Inside an ultra-high-vacuum chamber this part links a magnetic drive to a sample stage or a shutter, sliding 75 mm under up to 12 N and turning endlessly under 0.3 N m. Positions are from the drive flange's sealing face, outward positive, with the drive fully in: the head weighs up to 0.12 kg with its sample, has an 8 mm bore and an M4 set screw, covers 12 mm of a tip at -241 mm and can be set 4 mm either way; a plastic bush of 8 mm bore guides from -42 to -20 mm; an armature of 8 mm bore sits from 22.7 to 52.7 mm with a 3 mm cross pin at 37.7 mm; and two ball bearings, 4 x 9 x 4 mm with inner rings 5.6 mm across, sit from 55.2 to 63.2 mm behind a non-turning plate 1.5 mm thick with a 7.6 mm opening, in a pocket that ends at 65.7 mm. It is baked at 200 °C, and 50 a year are required.

The shaft hangs 199 mm beyond its bush, so stiffness matters. At 7.94 mm diameter, the head's 1.2 N, centred about 220 mm from the bush's middle and 310 mm from the bearings, bends it by about 1.2 x 220² x 310 / (3 x 193,000 x 195) = 0.16 mm. It is turned from 316L, and the sliding length and the bearing journal are ground last.

One diameter serves bush, armature and head, with 0.06 mm of play in their 8 mm bores. A 3 mm cross hole takes the armature's pin.

Past the armature the shaft steps down to 5.4 mm for 2.5 mm. This neck runs free through the plate's opening, and its shoulder touches only the bearings' inner rings. The journal is 4.005 mm for a light press fit, and a groove at 63.2 mm takes a retaining clip, so the rings are held both ways.

At the tip a flat 18 mm long takes the set screw. It outlasts the hub at either end of its setting range, so it also vents the hub's blind bore.

CAD program (FreeCAD, mm):

```python
"""Drive shaft."""

import FreeCAD as App
import Part
from FreeCAD import Vector

CF40_THICK = 12.7
SMALL_EDGE = 0.3
ECLIP_GROOVE = 3.2
ECLIP_GROOVE_W = 0.65
BUSH_L = 10
MAGNET_L = 30
MAGNET_Z = CF40_THICK + BUSH_L
DOWEL_D = 3
SHAFT_D = 7.94
SHAFT_TIP = -241
FLAT_R = 3.2
FLAT_L = 18
SHOULDER_D, SHOULDER_L, TAIL_L = 5.4, 2.5, 10
TAIL_BEARING = (4, 5.6, 9, 4)
PRESS = 0.005
CARRIAGE_Z = MAGNET_Z + MAGNET_L + SHOULDER_L
TAIL_CLIP_Z = CARRIAGE_Z + 2 * TAIL_BEARING[3]


def profile(*corners):
    """Half section of a turned piece, from (diameter, z) corners."""
    points = [Vector(d / 2, 0, z) for d, z in corners]
    return Part.Face(Part.makePolygon(points + points[:1]))


step, journal, end = CARRIAGE_Z - SHOULDER_L, TAIL_BEARING[0] + PRESS, CARRIAGE_Z + TAIL_L
section = profile(
    (0, SHAFT_TIP),
    (SHAFT_D - 2 * SMALL_EDGE, SHAFT_TIP),
    (SHAFT_D, SHAFT_TIP + SMALL_EDGE),
    (SHAFT_D, step - SMALL_EDGE),
    (SHAFT_D - 2 * SMALL_EDGE, step),
    (SHOULDER_D, step),
    (SHOULDER_D, CARRIAGE_Z),
    (journal, CARRIAGE_Z),
    (journal, end - SMALL_EDGE),
    (journal - 2 * SMALL_EDGE, end),
    (0, end),
)
part = section.revolve(Vector(0, 0, 0), Vector(0, 0, 1), 360)

clip_z = Vector(0, 0, TAIL_CLIP_Z)
groove = Part.makeCylinder(SHAFT_D / 2, ECLIP_GROOVE_W, clip_z)
groove = groove.cut(Part.makeCylinder(ECLIP_GROOVE / 2, ECLIP_GROOVE_W, clip_z))
part = part.cut(groove)

dowel_start = Vector(0, -SHAFT_D, MAGNET_Z + MAGNET_L / 2)
part = part.cut(Part.makeCylinder(DOWEL_D / 2, 2 * SHAFT_D, dowel_start, Vector(0, 1, 0)))

# the set screw's flat also vents the hub
part = part.cut(Part.makeBox(SHAFT_D, SHAFT_D, FLAT_L, Vector(FLAT_R, -SHAFT_D / 2, SHAFT_TIP)))

result = part
Part.show(result)
```
